In a bench water chiller, the mains switch and inlet share a bay with hoses, a tank and a pump. Design a guard that keeps drips and spray off their terminals from above, behind and below.

Coordinates in mm: x back from the case front, y from the middle (service side negative), z up from the bench.

- Switch and inlet: x 183–242, z 79–112, terminals from y −70 to −52. They are pushed in from the service side with their leads on, when the guard is already in place.
- Duct wall: an earthed metal sheet, rear face x 170.5. Two M4 studs for the guard stand at y −2, z 95 and 117. Two earth studs, also to be covered, are at y/z −58/120 and −30/108.
- The supply's mains cable comes from below at x/y 184/−42, in a grommet for a 14 hole.
- Room: coupling blocks below reach z 57.5, lagged hoses behind x 188 start at y −9, the rear panel is at x 258.5.

It carries only its own weight. Quantity: 1,500 a year.

Switch and inlet arrive from the service side with leads attached, so the guard has to be open there and closed on the other three. That makes a channel: roof, back and floor, folded from one laser-cut 1.5 mm 5052 aluminium sheet. Screwed to the earthed wall, bare metal is earthed too, so a loose live wire that touches it trips the protection.

- **Length.** It runs from 0.3 mm off the duct wall, which closes that end, to 3.5 mm short of the rear panel.
- **Depth.** Roof and floor start at y −74, 4 mm ahead of the first terminals. The back's inner face is 38.5 mm behind the last ones, which leaves room for the leads to bend.
- **Height.** The inside, z 69.5 to 142.5, takes in the earth studs as well.
- **Fixing.** A 38 mm wide tab turns away from the terminals and fits over the two studs.
- **Cable.** Its 14 mm hole is in the floor, so water on the cable runs down and away from the terminals.

CAD program (CadQuery, mm):

```python
"""Mains guard."""

import cadquery as cq

T = 1.5
BEND_R = 1.5
RELIEF = 4
CASE_PLAY = 0.3
FLANGE = 18
SCREW_IN = 10
M4_HOLE = 4.8
CORE_X = 102
DUCT_HALF = 67
WALL_X = CORE_X + DUCT_HALF + T
GUARD_END, GUARD_Y, GUARD_Z = 255, (-74, -12), (68, 144)
GROMMET_BORE = 10
GROMMET_WALL = 2

GUARD_STUDS = [(GUARD_Y[1] + SCREW_IN, sum(GUARD_Z) / 2 + 11 * s) for s in (-1, 1)]
GUARD_GROMMET = (184, -42, GUARD_Z[0])


def block(low, high):
    """A box between two opposite corners."""
    size = [b - a for a, b in zip(low, high)]
    return cq.Workplane("XY", origin=low).box(*size, centered=False)


start, middle = WALL_X + CASE_PLAY, sum(GUARD_Z) / 2

# Sheet bent to a channel, open towards the near side
guard = (
    block((start, GUARD_Y[0], GUARD_Z[0]), (GUARD_END, GUARD_Y[1], GUARD_Z[1]))
    .edges("|X and >Y")
    .fillet(BEND_R + T)
)
inside = (
    block(
        (start - 1, GUARD_Y[0] - 1, GUARD_Z[0] + T),
        (GUARD_END + 1, GUARD_Y[1] - T, GUARD_Z[1] - T),
    )
    .edges("|X and >Y")
    .fillet(BEND_R)
)
guard = guard.cut(inside)

# Flange folded between two reliefs
width = 38
bottom, top = middle - width / 2, middle + width / 2
corner_y = GUARD_Y[1] - T
relief = block(
    (WALL_X - RELIEF, corner_y, bottom - RELIEF),
    (WALL_X + RELIEF, GUARD_Y[1], top + RELIEF),
)
flange = (
    block((WALL_X, corner_y, bottom), (WALL_X + RELIEF, corner_y + FLANGE + T, top))
    .edges("|Z and <X and <Y")
    .fillet(BEND_R + T)
)
flange_inside = (
    block(
        (WALL_X + T, GUARD_Y[1], bottom - 1),
        (WALL_X + RELIEF + 1, corner_y + FLANGE + T + 1, top + 1),
    )
    .edges("|Z and <X and <Y")
    .fillet(BEND_R)
)
guard = guard.cut(relief).union(flange.cut(flange_inside))

# Screw holes in the flange and the grommet's hole in the floor
stud_holes = (
    cq.Workplane("YZ", origin=(WALL_X, 0, 0))
    .pushPoints(GUARD_STUDS)
    .circle(M4_HOLE / 2)
    .extrude(2 * T, both=True)
)
grommet_hole = (
    cq.Workplane("XY", origin=GUARD_GROMMET)
    .circle(GROMMET_BORE / 2 + GROMMET_WALL)
    .extrude(2 * T, both=True)
)

result = guard.cut(stud_holes).cut(grommet_hole)
```
